A shaft takes up to 500 N m from a strain-wave reducer into a rover's swinging lever, inside a closed housing. From the lever's mid-plane, the lever's hub (50.04 mm bore, key 14 × 9 × 63 mm) reaches 41 mm each way, 50 × 72 × 12 mm bearings sit at 42 to 54 mm on both sides, and the reducer's cup, with a 64 mm boss, a 32 mm bore and eight M6 screws on a 50 mm circle that reach 8.5 mm past it, seats at 70 mm on a 0.2 mm friction shim. A 66 mm bore surrounds the shaft from 54 to 63 mm, a 3 mm sensor pin with a split, springy 3.24 mm tip on a 12 mm radius enters 6 mm into the far end at −62 mm, and two shafts are needed a year.

Past the shim, the screws have only 8.3 mm of thread to hold a joint that works by friction. That is enough in steel and short in aluminium, so I turn the shaft from 42CrMo4.

- **Journal:** one diameter, 50.01 mm, runs through both bearings and the hub, so all go on from the tail.
- **Shoulder:** a 55 mm step touches only the near bearing's inner ring. A circlip groove holds the far one.
- **Flange:** 64 mm across and 13.8 mm thick, it clears the 66 mm bore and holds the threaded holes. A 31.96 mm spigot centres the cup.
- **Key:** 500 N m presses its flank with about 117 MPa: 20 kN on 49 × 3.5 mm in the hub. Counted only inside the keyway's depth, the shaft twists at 52 MPa.

A 25 mm bore saves weight and stops short of the tail, where solid metal takes the sensor's hole and keeps grease from running through. The surface is blackened.

CAD program (CadQuery, mm):

```python
"""Lever shaft. From the flexspline through the lever to the potentiometer."""

import math
import cadquery as cq

PITCH = {2.5: 0.45, 3: 0.5, 4: 0.7, 5: 0.8, 6: 1, 8: 1.25, 10: 1.5, 12: 1.5}  # ISO coarse threads; that of 12 is fine
LEAD_IN = 0.5  # chamfer on turned edges and bearing seats
PILOT = 0.02  # off the radius of a spigot
SEAT = 0.005  # on the radius of a bearing's journal, k5

HUB_BEARING_BORE, HUB_BEARING_WIDTH = 50, 12
WAVE_PITCH, WAVE_BOSS, WAVE_BORE, WAVE_BOSS_PCD = 101.6, 64, 32, 50  # cup set 40, 160 to 1
CLAMP_T, FRICTION_SHIM = 3, 0.2  # on its shim, the flexspline holds 1200 N m
CUP_BOSS = 0.084 * WAVE_PITCH

BLOCK_W = 84
ROLL_COVER_T = 3
POT_L = 14
DRIVER_R = 12
DRIVER_GAP = 9
DRIVER_HOLE = 3.2
PIVOT_BEARING_END = BLOCK_W / 2 + HUB_BEARING_WIDTH
KEY = (14, 9, 63)  # DIN 6885 A
KEY_DEPTH = 5.5
KEY_SEAT = cq.Plane(origin=(0, KEY_DEPTH - HUB_BEARING_BORE / 2, 0), xDir=(0, 0, 1), normal=(0, -1, 0))
SHAFT_HEAD, SHAFT_TAIL = 70, -62
DRUM_COVER_END = -88
CUP_SCREW_D, CUP_SCREW_LENGTH = 6, 20
CUP_SCREW_GRIP = CUP_BOSS + CLAMP_T  # what lies between head and thread
LEVER_POT = DRUM_COVER_END + ROLL_COVER_T


def thread_depth(d, length, grip):
    return math.ceil(length - grip + 2 * PITCH[d])


# radii of the turned section
journal, end, spigot = HUB_BEARING_BORE / 2 + SEAT, PIVOT_BEARING_END, WAVE_BORE / 2 - PILOT
boss = WAVE_BOSS / 2
head = SHAFT_HEAD - FRICTION_SHIM
shaft = (
    cq.Workplane("XZ")
    .polyline([
        (0, SHAFT_TAIL),
        (journal - LEAD_IN, SHAFT_TAIL),
        (journal, SHAFT_TAIL + LEAD_IN),
        (journal, -end - 2.15),
        (23.5, -end - 2.15),
        (23.5, -end),
        (journal, -end),
        (journal, end),
        (27.5 - LEAD_IN, end),
        (27.5, end + LEAD_IN),
        (27.5, end + 2),
        (boss - LEAD_IN, end + 2),
        (boss, end + 2 + LEAD_IN),
        (boss, head - LEAD_IN),
        (boss - LEAD_IN, head),
        (spigot, head),
        (spigot, SHAFT_HEAD + 6 - LEAD_IN),
        (spigot - LEAD_IN, SHAFT_HEAD + 6),
        (12.5, SHAFT_HEAD + 6),
        (12.5, -36),
        (0, -36),
    ])
    .close()
    .revolve(360, (0, 0, 0), (0, 1, 0))
)

driver_hole = (
    cq.Workplane("XY", origin=(DRIVER_R, 0, LEVER_POT + POT_L + DRIVER_GAP))
    .circle(DRIVER_HOLE / 2)
    .extrude(9)
)
keyway = cq.Workplane(KEY_SEAT).slot2D(KEY[2], KEY[0]).extrude(KEY[1])

# tapped holes for the screws through clamp ring and flexspline
pitch = PITCH[CUP_SCREW_D]
depth = thread_depth(CUP_SCREW_D, CUP_SCREW_LENGTH, CUP_SCREW_GRIP)
threads = (
    cq.Workplane("XY", origin=(0, 0, SHAFT_HEAD))
    .polarArray(WAVE_BOSS_PCD / 2, 0, 360, 8)
    .circle(CUP_SCREW_D / 2)
    .extrude(-depth)
)
cores = (
    cq.Workplane("XY", origin=(0, 0, SHAFT_HEAD))
    .polarArray(WAVE_BOSS_PCD / 2, 0, 360, 8)
    .circle(round(CUP_SCREW_D - pitch, 1) / 2)
    .extrude(-depth - 2 * pitch)
)

result = shaft.cut(driver_hole).cut(keyway).cut(threads).cut(cores)
```
